Two of these carry the rolls of a tape mounter, one the fresh tape and one the spent liner, so 120 a year are needed; each stands out from a side plate on one side only, and rolls slide off its free right end. Measured to the right from the plate's inner face, two 6002 bearings (15 mm bore, 9 mm wide) lie at −22 to −13 and 9 to 18 mm, and two hubs with 20 mm bores, each 15 mm long, lie at 31 to 46 and 306 to 321 mm and must be driven without slip. A full roll weighs 100 N with its middle at 176 mm; on the left, a 10 mm bore pulley with a set screw, from −55 to −27 mm, brings up to 2 N m, or a brake disc with a flatted 10 mm bore slides on the same end.

The roll hangs 162 mm outside the nearer bearing, so the journal there decides the strength: 100 N × 162 mm / 331 mm³ = 49 N/mm², modest for 303 stainless. The steel is bright bar of 22 mm, left as drawn between the hubs and turned down at both ends.

- **Hub seats:** 20.06 mm, a press fit in the 20 mm bores. The 22 mm middle gives each hub a shoulder, at 46 and 306 mm.
- **Journal:** 15.01 mm, a light press in both bearings. The right inner ring meets the step at 18 mm, and a clip in a 12 mm groove behind the left ring keeps the spindle from drawing out.
- **Left end:** just under 10 mm, with one flat 4.5 mm from the axis. The flat takes the pulley's set screw and also drives the sliding brake disc, so one spindle serves both rolls.

Stub, journal and first hub seat are turned in one chucking, so the roll's inner end runs true to the bearings.

The part in OpenSCAD (millimetres):

```openscad
// Spindle.

$fn = 96;
eps = 0.01;

BEARING_BORE = 15;  // 6002
JOURNAL_PRESS = 0.01;
HUB_PRESS = 0.06;
INNER = 176;
WEB_W = 290;
HOUSING_IN = 18;
HOUSING_OUT = 22;
MANDREL_Z = INNER - WEB_W / 2;
HUB_L = 15;
SPINDLE_D = 20;
// shaft ends for pulleys and brake, behind the inner face
STUB_D = 10;
STUB_FLAT = 4.5;
STUB = [26, 56];

journal = (BEARING_BORE + JOURNAL_PRESS) / 2;
r = (SPINDLE_D + HUB_PRESS) / 2;
end = MANDREL_Z + WEB_W;

// Revolves an outline (radius, z) about z.
module turned(points) {
    rotate_extrude() polygon(points);
}

module ring(bore, d, z) {
    turned([[bore / 2, z[0]], [d / 2, z[0]], [d / 2, z[1]], [bore / 2, z[1]]]);
}

// The shaft's left end, with a flat for the set screw.
module drive_stub() {
    r = STUB_D / 2 - 0.01;
    difference() {
        turned([
            [0, -STUB[1]], [r - 0.5, -STUB[1]], [r, 0.5 - STUB[1]],
            [r, eps - STUB[0]], [0, eps - STUB[0]]
        ]);
        translate([STUB_FLAT, -STUB_D / 2, -STUB[1] - eps])
            cube([STUB_D - STUB_FLAT, STUB_D, STUB[1] - STUB[0] - 0.5 + eps]);
    }
}

module spindle() {
    difference() {
        union() {
            turned([
                [0, -STUB[0]], [journal - 0.5, -STUB[0]], [journal, 0.5 - STUB[0]],
                [journal, HOUSING_IN], [r, HOUSING_IN],
                [r, end - 1], [r - 0.5, end], [0, end]
            ]);
            ring(0, SPINDLE_D + 2, [MANDREL_Z + HUB_L, end - HUB_L]);  // shoulders for the hubs
        }
        ring(12, SPINDLE_D, [-HOUSING_OUT - 1.35, -HOUSING_OUT]);  // DIN 6799 groove
    }
    drive_stub();
}

spindle();
```
